Students screw cameras and computers of up to 20 N to the back of a walking robot, on four M3 threads spaced 60 x 40 mm and used again and again. From the middle of the torso's flat top, which is 88 mm wide, that pattern is centred at x = -18.5, and four upright sockets end 5 mm above the surface: 11 x 9.5 mm at (39.5, 14), 13.2 x 15.8 at (38.5, 0), 13.1 x 5.7 at (38, -13) and 2.5 x 7.5 at (43, -21). The torso offers four 7 mm wells at (±22, ±28), 5.5 mm deep with a 2.5 mm floor and a screw hole from below, and no screw head may show on top. Yearly need: 5,000.

The face has to carry threads, frame four sockets and hide its own fixing. I mould it in black PC-ABS as a shallow tray, 129 x 74 mm and 5 mm high, with a 2.5 mm top, a rim of about 2.2 mm, bowed sides and 19 mm corners.

Threads cut in plastic would wear out with repeated use, so the four accessory points are 4 mm holes for M3 brass inserts. The holes run the full 5 mm of height, with 8 mm bosses underneath.

Four 6 mm bosses reach down into the torso's wells. Tapping screws of 2.9 mm come up into their 2.4 mm pilots, which stop 2 mm below the top face, so nothing shows.

The socket openings have 0.2 mm of play all round, and the top is level with the sockets' mouths.

The model, in FreeCAD:

```python
"""Accessory plate. z counts from the middle of the torso's height, 50 mm below its flat top."""

from math import acos, atan2, cos, hypot, radians, sin, tan
import FreeCAD as App
import Part
from FreeCAD import Vector

DRAFT = 1
WALL = 2.5
BOSS = 6
PILOT = 2.4
BODY_H = 100
TOP = BODY_H / 2
BEAM_H = 8
BEAM_Z = 38
WELL_Z = BEAM_Z + BEAM_H / 2
PLATE_L = 129
PLATE_W = 74
PLATE_R = 19
PLATE_BOW = (690, 245)
PLATE_Z = TOP + 5
INSERTS = [(x - 18.5, y) for x in (-30, 30) for y in (-20, 20)]
PLATE_SCREWS = [(x, y) for x in (-22, 22) for y in (-28, 28)]
PORTS = {"dc": (39.5, 14, 11, 9.5), "lan": (38.5, 0, 13.2, 15.8), "usb": (38, -13, 13.1, 5.7), "micro": (43, -21, 2.5, 7.5)}  # x, y, length, width


def cones(spots, d, z0, z1, draft=DRAFT):
    """Drafted bosses or core pins, d across at z0 and narrower at z1 (wider, with a negative draft)."""
    h = z1 - z0
    return [Part.makeCone(d / 2, d / 2 - h * tan(radians(draft)), h, Vector(x, y, z0)) for x, y in spots]


def plate_outline(z, grow=0):
    """Four bowed sides with round corners."""
    side, end = Vector(0, PLATE_W / 2 - PLATE_BOW[0], 0), Vector(PLATE_L / 2 - PLATE_BOW[1], 0, 0)
    a, b, span = PLATE_BOW[0] - PLATE_R, PLATE_BOW[1] - PLATE_R, hypot(end.x - side.x, end.y - side.y)
    angle = atan2(end.y - side.y, end.x - side.x) - acos((a**2 + span**2 - b**2) / (2 * a * span))
    corner = side + Vector(a * cos(angle), a * sin(angle), 0)
    p, q = (corner + (corner - centre).normalize() * (PLATE_R + grow) for centre in (side, end))
    mid = corner + ((p - corner) + (q - corner)).normalize() * (PLATE_R + grow)
    x, y = PLATE_L / 2 + grow, PLATE_W / 2 + grow
    points = [
        Vector(px, py, z)
        for px, py in (
            (-p.x, p.y), (0, y),
            (p.x, p.y), (mid.x, mid.y),
            (q.x, q.y), (x, 0),
            (q.x, -q.y), (mid.x, -mid.y),
            (p.x, -p.y), (0, -y),
            (-p.x, -p.y), (-mid.x, -mid.y),
            (-q.x, -q.y), (-x, 0),
            (-q.x, q.y), (-mid.x, mid.y),
            (-p.x, p.y),
        )
    ]
    return Part.Wire([Part.Arc(*points[i:i + 3]).toShape() for i in range(0, 16, 2)])


under = PLATE_Z - WALL
plate = Part.makeLoft([plate_outline(TOP), plate_outline(PLATE_Z, -0.15)], True)
plate = plate.cut(Part.Face(plate_outline(TOP, -2.2)).extrude(Vector(0, 0, under - TOP)))
plate = plate.fuse(cones(INSERTS, 8, TOP, under, -DRAFT))
plate = plate.cut([Part.makeCylinder(2, PLATE_Z - TOP, Vector(x, y, TOP)) for x, y in INSERTS])
plate = plate.fuse(cones(PLATE_SCREWS, BOSS, WELL_Z + WALL, under, -DRAFT))
plate = plate.cut(cones(PLATE_SCREWS, PILOT, WELL_Z + WALL, under + 0.5, 0.5))
for x, y, length, width in PORTS.values():
    length, width = length + 0.4, width + 0.4
    plate = plate.cut(Part.makeBox(length, width, WALL, Vector(x - length / 2, y - width / 2, under)))

result = plate
Part.show(result)
```
